Each jaw of a bag gripper hangs on two of these levers, one at each end of its swing shaft. Coordinates from the shaft's axis, jaw shut: y toward the bag, z up.
- Shaft end: 25 across, with two level flats 18 apart. A cylinder turns the shaft with up to 193 N m to shut the jaw, for both levers together, and with up to 215 N m to open it, which one lever may have to take alone.
- Two finger bars, 15 thick and 30 high, with their backs at y = -75, centred at z = -120 and -215. M8 screws come through them from the bag's side.
- The bag fills the space beyond y = -48, below z = -65.
- A fixed plate lies at z = 50. The jaw opens by 40 degrees, where a rubber buffer 15 high, with an M8 stud, must meet that plate squarely, 98 from the axis.
- Load: 440 N down for each lever, at worst at y = 130.
- Bright colour, so that people see it move. 4,000 a year.

The main loads lie in one plane, so a flat plate does it, cut by laser from S355. Its thickness comes from the threads. The bars are screwed to the plate's edge, and 15 mm leaves 3.5 mm of steel on each side of an M8.

The leg runs down behind the bars with its straight edge at y = -75 and tapers to 24 at the foot. At the upper bar's thread it is about 36 wide, and the hole leaves a section modulus of about 1,800 mm3. There the load's offset of 223 mm gives 98 N m, or 55 MPa. The outline passes y = -48 only above the bag's space, with a fillet of 24 in the corner.

The bore copies the shaft's two flats with 0.2 of play, so the torque needs no key or weld and the lever can be changed. The upper edge slopes by 40 degrees, 35 from the axis. When the jaw is open that edge lies level, and the buffer lands flat. Its thread is in every lever, so all eight are alike. Red paint makes it visible.

CAD program (FreeCAD, mm):

```python
"""Swing lever."""

import math
import FreeCAD as App
import Part
from FreeCAD import Vector

PITCH = {3: 0.5, 4: 0.7, 5: 0.8, 6: 1, 8: 1.25, 10: 1.5, 12: 1.75, 16: 2, 20: 2.5, 24: 3}
UP = Vector(0, 0, 1)
REAR = Vector(1, 0, 0)


def cornered(*corners):
    """An anticlockwise polygon (u, v, r) with its corners rounded."""
    arcs = []
    for before, (u, v, r), after in zip(corners[-1:] + corners[:-1], corners, corners[1:] + corners[:1]):
        corner = Vector(u, v, 0)
        a, b = ((Vector(p[0], p[1], 0) - corner).normalize() for p in (before, after))
        reach = r / math.tan(a.getAngle(b) / 2)
        centre = corner + (a + b) * (r / a.cross(b).Length)
        middle = centre + (corner - centre).normalize() * r
        arcs.append((corner + a * reach, middle, corner + b * reach))
    edges = []
    for (start, middle, end), following in zip(arcs, arcs[1:] + arcs[:1]):
        edges.append(Part.Arc(start, middle, end).toShape())
        edges.append(Part.LineSegment(end, following[0]).toShape())
    return Part.Face(Part.Wire(edges))


def turned(*profile):
    """A body of revolution about z through (r, z)."""
    points = [Vector(r, 0, z) for r, z in profile]
    return Part.Face(Part.makePolygon(points + points[:1])).revolve(Vector(0, 0, 0), UP, 360)


def tapped(at, way, d, depth):
    """The room of a tapped hole whose mouth is at the point and looks along way."""
    pitch = PITCH[d]
    core, floor = (d - pitch) / 2, -depth - 3 * pitch
    room = turned((0, floor - 0.36 * core), (core, floor), (core, -depth), (d / 2, -depth), (d / 2, 1), (0, 1))
    room.Placement = App.Placement(at, App.Rotation(UP, way))
    return room


HANGER_DROP = 50
JAW_SWING = 40
SWING_D, LEVER_T, SWING_FLATS = 25, 15, 18
BAR = (15, 30)
BAR_Y = -60
BAR_Z = (-120, -215)
BUMPER_H = 15

swing = App.Rotation(UP, JAW_SWING)


def slant(along):
    return swing.multVec(Vector(-along, HANGER_DROP - BUMPER_H, 0))


back = BAR_Y - BAR[0]
top, tip = slant(-42), slant(124)
outline = cornered(
    (top.x, top.y, 30),
    (tip.x, tip.y, 14),
    (back - 24, -238, 8),
    (back, -238, 3),
    (back, -78, 24),
    (-25, -42, 30),
    (44, -42, 34),
    (44, 24, 30),
)
body = outline.extrude(UP * LEVER_T)

flats = SWING_FLATS + 0.2
bore = Part.makeCylinder(SWING_D / 2 + 0.15, LEVER_T + 2, Vector(0, 0, -1)).common(
    Part.makeBox(2 * SWING_D, flats, LEVER_T + 2, Vector(-SWING_D, -flats / 2, -1))
)

threads = [tapped(Vector(back, z, LEVER_T / 2), REAR, 8, 18) for z in BAR_Z]
threads.append(tapped(slant(98) + UP * (LEVER_T / 2), swing.multVec(Vector(0, 1, 0)), 8, 18))

result = body.cut(bore)
for thread in threads:
    result = result.cut(thread)

Part.show(result)
```
